- Upright of a parking stand for a robot's welding torch.
- Datum: the floor. The post is welded between a sole whose top is at 10 mm and a head plate whose underside is at 1,250 mm. A 20 mm hole in the middle of the sole opens into the post.
- The head plate is 130 × 100 mm. Two M6 threads pass through it, 52 mm to each side of the middle.
- On the plate sits a nest with 0.4 mm of play round the torch's foot. Its mouth is at 1,370 mm. The robot must find it in the same place whether it is empty or holds a torch.
- Worst load: 12 kg hanging 400 mm off the post's axis, or 47 N m.
- It stands in a shop with spatter and dust.
- 40 a year.

Stiffness decides the section, not strength. An 80 × 80 × 4 mm tube has I = (80⁴ − 72⁴) / 12 = 1.17 × 10⁶ mm⁴. Under 47 N m its top moves 47,000 × 1,240² / (2 × 210,000 × 1.17 × 10⁶) = 0.15 mm. It also leans, which moves the nest's mouth, 120 mm higher, by another 47,000 × 1,240 × 120 / (210,000 × 1.17 × 10⁶) = 0.03 mm. With the sole taken as rigid, that makes 0.18 mm of the 0.2 mm that the nest leaves on each side. A 40 × 40 × 4 mm tube would move 1.6 mm, and the robot could miss the nest.

But the sole isn't rigid. It is 10 mm thick and 260 mm square, and its anchors stand 105 mm from the middle, 65 mm outside the post. The post tips about its far face, 145 mm from the anchors, and pulls on them with 47,000 / 145 = 324 N. The sole then bends by about 324 × 65³ / (3 × 210,000 × 260 × 10³ / 12) = 0.0065 mm, which moves the mouth, 1,360 mm above it, by 0.0065 × 1,360 / 145 = 0.06 mm. That makes 0.24 mm, so the stand as drawn misses the need. It must have a 20 mm sole, which bends an eighth as much, and a post with a 6 mm wall, whose I is 1.63 × 10⁶ mm⁴. The post then starts at 20 mm and is 1,230 mm long, the head plate stays where it is, and the mouth moves 0.12 + 0.01 = 0.13 mm.

The tube is stock S235, sawn square to 1,240 mm, which is the distance between the two plates. It has no holes; the one in the sole lets the air out while the post is welded and baked. Its faces lie 40 mm from the middle, so the M6 threads in the head plate stay 9 mm clear of them. Powder coating follows after welding.

The part in FreeCAD (millimetres):

```python
"""Tall tool post. z = 0 is its lower end, 10 above the floor."""

import FreeCAD as App
import Part
from FreeCAD import Vector

TOOL_STANDS = {"Tall": (0, 1395, 1260), "Middle": (-240, -1160, 820), "Low": (100, -840, 760)}
TOOL_POST = {"side": 80, "wall": 4, "plate": 10}


def rounded_bar(side, radius, length):
    """A square bar along z from 0, with its long edges rounded."""
    bar = Part.makeBox(side, side, length, Vector(-side / 2, -side / 2, 0))
    long_edges = [e for e in bar.Edges if e.BoundBox.ZLength > length / 2]
    return bar.makeFillet(radius, long_edges)


which = "Tall"
side, wall = TOOL_POST["side"], TOOL_POST["wall"]
length = TOOL_STANDS[which][2] - 2 * TOOL_POST["plate"]  # sawn, along z from 0

outer = rounded_bar(side, 1.5 * wall, length)
inner = rounded_bar(side - 2 * wall, 0.5 * wall, length)

result = outer.cut(inner)
Part.show(result)
```
